- Carries the drive from a belt pulley to the hollow reducer that rolls a robot's forearm.
- Datum: rear mouth of the reducer's input hub; distances run rearwards.
- Input hub: 35 mm bore, 17 deep, keyway for a 5 mm key; it runs on its own bearings.
- Rear support: ball bearing 35 x 47 x 7, from 140 to 147.
- Pulley: 35.05 mm bore, 5 mm keyway, from 147 to 169.5. It must come off rearwards.
- Through the middle passes a 25 mm cable tube, which turns at another speed and must not be touched.
- Torque up to 2.6 N m, reversing; 1,875 rpm.
- Dry, enclosed space. Yearly need: 300.

The cable tube decides the section. A 28 mm bore leaves 1.5 mm all round it, and with 35 mm outside the wall is 3.5 mm. Torque of 2.6 N m hardly stresses that, so plain C45, turned, is enough.

The wall is too thin for standard keys. I use low ones, 5 x 3 x 14 mm, sunk 2 mm, which leaves 1.5 mm of steel beneath. One takes the drive from the pulley, the other hands it to the reducer.

A 38 mm collar, 4 mm wide, stops the bearing from the front. Bearing and pulley then stack against it from behind, and a circlip in a 33 mm groove closes the stack, so the pulley comes off rearwards. The front end is 0.02 mm under size and reaches 16 mm into the 17 mm hub: it plugs in without tools and never bottoms. Overall length is 191 mm.

CAD program (build123d, mm):

```python
"""J4 drive shaft. z runs forward along its axis; the rear mouth of the reducer's input hub, the brief's datum, is at z = 128."""

import math
from typing import NamedTuple
from build123d import *

FIT = 0.02
PRESS = 0.01  # grip on a bearing's ring


class Round(NamedTuple):
    """A turned shape along z from start. Steps outside and inside: (diameter, the z at which it ends); a third figure tapers it to that diameter."""
    start: float
    outside: list
    inside: list = []
    edge: float = 0.5  # chamfer of every outer corner

    @property
    def end(self):
        return self.outside[-1][1]

    def contour(self, inner=False):
        """Radius and z from start to end, with the chamfers."""
        steps, sign, z, points = (self.inside, -1, self.start, []) if inner else (self.outside, 1, self.start, [])
        for k, (d, to, *taper) in enumerate(steps):
            last = taper[0] if taper else d
            before = sign * (d - steps[k - 1][-1 if len(steps[k - 1]) > 2 else 0]) / 2 if k else 2 * self.edge
            after = sign * (last - steps[k + 1][0]) / 2 if k + 1 < len(steps) else 2 * self.edge
            lead, tail = (min(self.edge, step / 2) if step > 0 and d else 0 for step in (before, after))
            points += [(d / 2 - sign * lead, z), (d / 2, z + lead), (last / 2, to - tail), (last / 2 - sign * tail, to)]
            z = to
        return list(dict.fromkeys(points))

    def section(self):
        inner = self.contour(True) if self.inside else [(0, self.start), (0, self.end)]
        return Face(Wire.make_polygon([(r, 0, z) for r, z in self.contour() + inner[::-1]]))

    def hollow(self):
        return Solid.revolve(Face(Wire.make_polygon([(r, 0, z) for r, z in [(0, self.start), *self.contour(True), (0, self.end)]])), 360, Axis.Z)


def circle_of(pcd, count, first=0, centre=(0, 0)):
    """Spots evenly spaced on a pitch circle."""
    return [polar(pcd / 2, first + 360 * k / count, centre) for k in range(count)]


def polar(radius, angle, centre=(0, 0)):
    return centre[0] + radius * math.cos(math.radians(angle)), centre[1] + radius * math.sin(math.radians(angle))


BASE = Rot(0, 0, -90)


class Reducer(NamedTuple):
    """The case's seating face is z = 0, and z points to the output."""
    case: Round
    output: Round
    input: Round
    pilot: float
    flange: tuple  # diameter, thickness
    bolts: tuple  # size, pitch circle, count, first angle
    taps: tuple  # size, depth, spots
    ratio: float
    ring: float = 0  # bore of the O-ring on the output face
    dowel: tuple = ()  # diameter, spot
    cranks: tuple = ()  # diameter and spots of the crank bores, through which the grease passes

    def bolt_spots(self, centre=(0, 0)):
        return circle_of(*self.bolts[1:], centre)

    def tap_spots(self, centre=(0, 0)):
        return [(centre[0] + u, centre[1] + v) for u, v in self.taps[2]]

    @property
    def hub(self):
        return self.output.outside[-1][0]


SHF25 = Reducer(Round(-24, [(88, 0), (110, 14), (90, 20)], [(38.2, -18), (74.2, 20)]), Round(-17.8, [(74, 20.2), (86, 28)], [(50.2, 4.2), (38.2, 28)]),
                Round(-44, [(45, -26), (38, -17.6), (50, 4), (38, 26)], [(35, -27), (29, 26)]), 88, (110, 14), (5, 100, 8, 22.5), (5, 12, circle_of(62, 8)), 50)
BEARINGS = {"6811": (55, 72, 9), "6807": (35, 47, 7), "6808": (40, 52, 7), "6001": (12, 28, 8)}  # bore, outside, width
BARREL_X = (-45, 122)
J4_SEAT_X = 172


class Pulley(NamedTuple):
    """An HTD pulley along z: hub, flange, teeth."""
    teeth: int
    pitch: float
    shaft: float
    hub: tuple  # diameter, length
    flange: float
    key: tuple  # width, height over the shaft
    width: float = 11
    play: float = FIT

    @property
    def pitch_d(self):
        return self.teeth * self.pitch / math.pi

    @property
    def tip_d(self):
        return round(self.pitch_d - {3: 0.76, 5: 1.14}[self.pitch], 1)

    @property
    def groove(self):
        """Width and depth."""
        return {3: (2, 1.3), 5: (3, 2.2)}[self.pitch]

    @property
    def groove_r(self):
        """The radius on which the grooves' centres lie."""
        return self.tip_d / 2 - self.groove[1] + self.groove[0] / 2

    @property
    def tip_round(self):
        """The radius on a tooth's edges, for the root of an H3M or H5M belt to ISO 13050."""
        return {3: 0.3, 5: 0.5}[self.pitch]

    @property
    def teeth_from(self):
        return self.hub[1] + FLANGE_T * bool(self.flange)

    @property
    def blank(self):
        steps = [self.hub] + [(self.flange, self.teeth_from)] * bool(self.flange) + [(self.tip_d, self.teeth_from + self.width)]
        return Round(0, steps, [(self.shaft + self.play, steps[-1][1])], 0.3)


FLANGE_T = 1.5
J4_SHAFT_PULLEY = Pulley(32, 5, 35, (40, 9.5), 0, (5, 1), 13, 0.05)  # its hub lies against the bearing, and the belt slides off its plain end
BULKHEAD_T = 9
BULKHEAD_X = BARREL_X[0] - BULKHEAD_T
DISH_H = 42
DISH_X = BULKHEAD_X + DISH_H
J4_HUB_X, J4_BEARING_X = J4_SEAT_X + SHF25.input.start, DISH_X - BEARINGS["6807"][2]
CIRCLIP, CIRCLIP_GROOVE, CIRCLIP_X = (40.5, 1.5), (33, 1.6), J4_BEARING_X - J4_SHAFT_PULLEY.blank.end  # DIN 471 for 35: diameter and width of ring and groove
J4_SHAFT = Round(CIRCLIP_X - 5.5, [(35 + PRESS, DISH_X), (38, DISH_X + 4), (35 - FIT, J4_HUB_X + 16)], [(28, J4_HUB_X + 16)])  # its nose plugs into the wave generator
PLANES = {"X": Plane.YZ.offset, "Y": lambda y: Plane.XZ.offset(-y), "Z": Plane.XY.offset}


def disc(radius, centre=(0, 0)):
    return Face(Wire.make_circle(radius, Plane.XY.shift_origin((*centre, 0))))


def wrap(circles, grow=0):
    """The face inside a band laid anticlockwise round circles (u, v, radius)."""
    circles = [(u, v, r + grow) for u, v, r in circles]
    pairs = list(zip(circles, circles[1:] + circles[:1]))
    leave = [math.degrees(math.atan2(b[1] - a[1], b[0] - a[0]) - math.acos((a[2] - b[2]) / math.dist(a[:2], b[:2]))) for a, b in pairs]
    edges = []
    for (a, b), arrive, angle in zip(pairs, leave[-1:] + leave[:-1], leave):
        edges.append(Edge.make_three_point_arc(*(polar(a[2], t, a) for t in (arrive, arrive + (angle - arrive) % 360 / 2, angle))))
        edges.append(Edge.make_line(polar(a[2], angle, a), polar(b[2], angle, b)))
    return Face(Wire(edges))


def at_level(axis, level, sketch):
    return PLANES[axis](level).location * sketch


def prism(axis, start, end, sketch, edge=0, taper=0):
    """A sketch extruded along an axis from start to end; edge rounds the far end."""
    way = Vector(*[(end > start) * 2 - 1 if name == axis else 0 for name in "XYZ"])
    face = at_level(axis, start, sketch)
    with BuildPart() as body:
        extrude(face if face.normal_at().dot(way) > 0 else -face, abs(end - start), taper=taper)
        if edge:
            fillet(body.faces().sort_by(Axis((0, 0, 0), way))[-1].edges(), edge)
    return body.part


def cut(*bodies):
    add(list(bodies), mode=Mode.SUBTRACT)


def key_body(shaft, key, start, end):
    """A DIN 6885 key with round ends, standing out toward +x."""
    return prism("X", shaft / 2 - key[0] + key[1] if key[0] < 5 else shaft / 2 - 2, shaft / 2 + key[1], wrap([(0, start + key[0] / 2, key[0] / 2), (0, end - key[0] / 2, key[0] / 2)]))


J4_KEYS_X = (CIRCLIP_X + 4, J4_HUB_X + 1)


def j4_key(start=0):
    return key_body(J4_SHAFT_PULLEY.shaft, J4_SHAFT_PULLEY.key, start, start + 14)


def way(frame, *along):
    return list((frame * Pos(*along)).position - frame.position)


def strand(trunk, radius, angle):
    """One cable of a bundle, which keeps its place in it through the bends."""
    side, laid = trunk[0][2].cross(Vector(way(BASE, 0, 1, 0))).normalized(), []
    for (_, _, before), (body, at, ahead) in zip(trunk[:1] + trunk, trunk):
        side = side - (before + ahead) * (side.dot(ahead) / (1 + before.dot(ahead)))
        u, v = polar(radius, angle)
        laid.append((body, at + side * u + ahead.cross(side) * v, ahead))
    return laid


def inner(trunk, k):
    """One of three cables in the middle of a bundle."""
    return strand(trunk, 4, 120 * k)


with BuildPart() as shaft:
    revolve(J4_SHAFT.section(), Axis.Z)
    cut(*map(j4_key, J4_KEYS_X))
    cut(prism("Z", CIRCLIP_X, CIRCLIP_X - CIRCLIP_GROOVE[1], disc(CIRCLIP[0] / 2) - disc(CIRCLIP_GROOVE[0] / 2)))

result = shaft.part
```
